- This part lets an owner clamp a boat battery by hand: 1 Nm of torque, 250 N of pull in the rod.
- Datum: the plane of the seat it lands on, at the rod's axis.
- Rod: 7.94 mm over its thread. It may reach 58 mm above the seat.
- Thread: a bought brass insert, hexagonal, 11.1 mm across flats and 12 long, with a 10 mm round waist 3 mm long at mid-height. Its lower face is at 2.5 mm.
- Seat: plastic, with a 9 mm hole and 20 radial teeth, 0.3 mm high, out to a diameter of 20.3. Long ramps, 70% of the pitch, face tightening; steep backs resist undoing.
- Room to turn: 40 mm round the axis.
- Surroundings: salt water, acid fumes, wet hands.
- 80,000 a year.

Wet hands must give 1 Nm, so the grip is an oval wing, 43 x 22 mm: two fingertips at its ends push with 1,000/43 = 23 N each. Undoing it over the steep backs takes about 1.4 times as much. It spreads from the hub 14 mm above the seat, which leaves room for fingers.

Glass-filled polypropylene stands acid and salt. It is injection moulded round the insert, whose hexagon takes the torque and whose waist locks it lengthwise. The 20.5 mm hub covers the seat's teeth and leaves 3.8 mm of resin outside the insert's corners. Under the insert, 250 N on about 51 mm² of resin gives 4.9 MPa.

The rod can stand 58 mm above the seat, so the bore is open at the top, 12 mm wide, and the part needs to be only 24.5 mm high. The foot has grooves that match the seat's teeth.

Two pockets from below core the wing and leave about 2.5 to 3.5 mm of top. The mould parts at the wing's widest line, 19 mm up.

The part in build123d (millimetres):

```python
"""Knob."""

from math import radians, tan
from build123d import *

DRAFT = 2
RIB_DRAFT = 0.75
THREAD_D = 7.94
SHANK_D = 6.9
INSERT_AF, INSERT_L, INSERT_Z, WAIST_D, WAIST_L = 11.1, 12, 2.5, 10, 3
ROD_HOLE_D = 8.4
TEETH = 20
TOOTH_H, TOOTH_RAMP = 0.3, 0.7  # height, and the ramp's share of the pitch
HUB_D, HUB_H, KNOB_H, KNOB_BORE = 20.5, 14, 24.5, 12
WING_L, WING_W, WING_Z, WING_ARCH, WING_EDGE = 43, 22, 19, 100, 2
CORED_L, CORED_W, CORED_Z, CORED_TIP_R, CORED_EDGE = 35, 18.6, 20.5, 1, 0.7  # pockets under the wing
UP = (Align.CENTER, Align.CENTER, Align.MIN)


def level(z):
    return Plane.XY.offset(z)


def lean(height, angle=DRAFT):
    return height * tan(radians(angle))


def serration(bore, across):
    """The teeth of seat and knob, which nest: tightening rides up their long ramps, and undoing must climb their steeper backs."""
    with BuildPart() as tooth:
        for d in (bore, across):
            width = lean(d, 180 / TEETH - 0.2)
            with BuildSketch(Plane.YZ.offset(d / 2)):
                Polygon((-width / 2, 0), (width / 2, 0), (width * (0.5 - TOOTH_RAMP), TOOTH_H), align=None)
        loft(ruled=True)
    with BuildPart() as ring:
        with PolarLocations(0, TEETH):
            add(tooth.part)
    return ring.part


def make_insert():
    with BuildPart() as insert:
        for z in (0, (INSERT_L + WAIST_L) / 2):
            with BuildSketch(level(z)):
                RegularPolygon(INSERT_AF / 2, 6, major_radius=False)
        extrude(amount=(INSERT_L - WAIST_L) / 2)
        Cylinder(WAIST_D / 2, INSERT_L, align=UP)
        Hole(THREAD_D / 2)
    return insert.part


def wing_pocket(hub):
    with BuildPart() as pocket:
        for z in (HUB_H - 1, CORED_Z):
            draft = lean(z - HUB_H, RIB_DRAFT)
            with BuildSketch(level(z)) as crescent:
                Ellipse(CORED_L / 2 - draft, CORED_W / 2 - draft)
                Circle(hub / 2 + draft, mode=Mode.SUBTRACT)
                split(bisect_by=Plane.YZ)
                fillet([v for v in crescent.vertices() if abs(v.Y) > 1], CORED_TIP_R - draft)
        loft(ruled=True)
    return pocket.part


neck, insert_top = HUB_D + 2 * lean(HUB_H, RIB_DRAFT), INSERT_Z + INSERT_L
flare = ((HUB_H, neck, neck), (WING_Z - 2.5, WING_L - 5, WING_W - 0.5), (WING_Z, WING_L, WING_W))
crown = (flare[-1], (KNOB_H + 1, WING_L - 0.5, WING_W - 0.5))
with BuildPart() as knob:
    for sections in (flare, crown):
        for z, length, width in sections:
            with BuildSketch(level(z)):
                Ellipse(length / 2, width / 2)
        loft()
    with Locations((0, 0, KNOB_H - WING_ARCH)):
        Cylinder(WING_ARCH, WING_L, rotation=(90, 0, 0), mode=Mode.INTERSECT)
    fillet(knob.faces().sort_by(Axis.Z)[-1].edges(), WING_EDGE)
    # A pocket with round ends and a rounded rim cores each wing
    pocket = wing_pocket(neck + 0.2)
    with PolarLocations(0, 2):
        add(pocket, mode=Mode.SUBTRACT)
    fillet([e for e in knob.edges(Select.LAST) if e.length > 1 and all(v.Z < WING_Z - 1 for v in e.vertices())], CORED_EDGE)
    # Hub with a toothed foot
    Cone(HUB_D / 2, neck / 2, WING_Z, align=UP)
    add(serration(SHANK_D, HUB_D + 1), mode=Mode.SUBTRACT)
    # The rod passes right through: entry, insert, open bore
    Cylinder(ROD_HOLE_D / 2, insert_top, align=UP, mode=Mode.SUBTRACT)
    add(Pos(0, 0, INSERT_Z) * make_insert(), mode=Mode.SUBTRACT)
    with Locations((0, 0, insert_top)):
        Cone(KNOB_BORE / 2, KNOB_BORE / 2 + lean(KNOB_H, RIB_DRAFT), KNOB_H, align=UP, mode=Mode.SUBTRACT)

result = knob.part
```
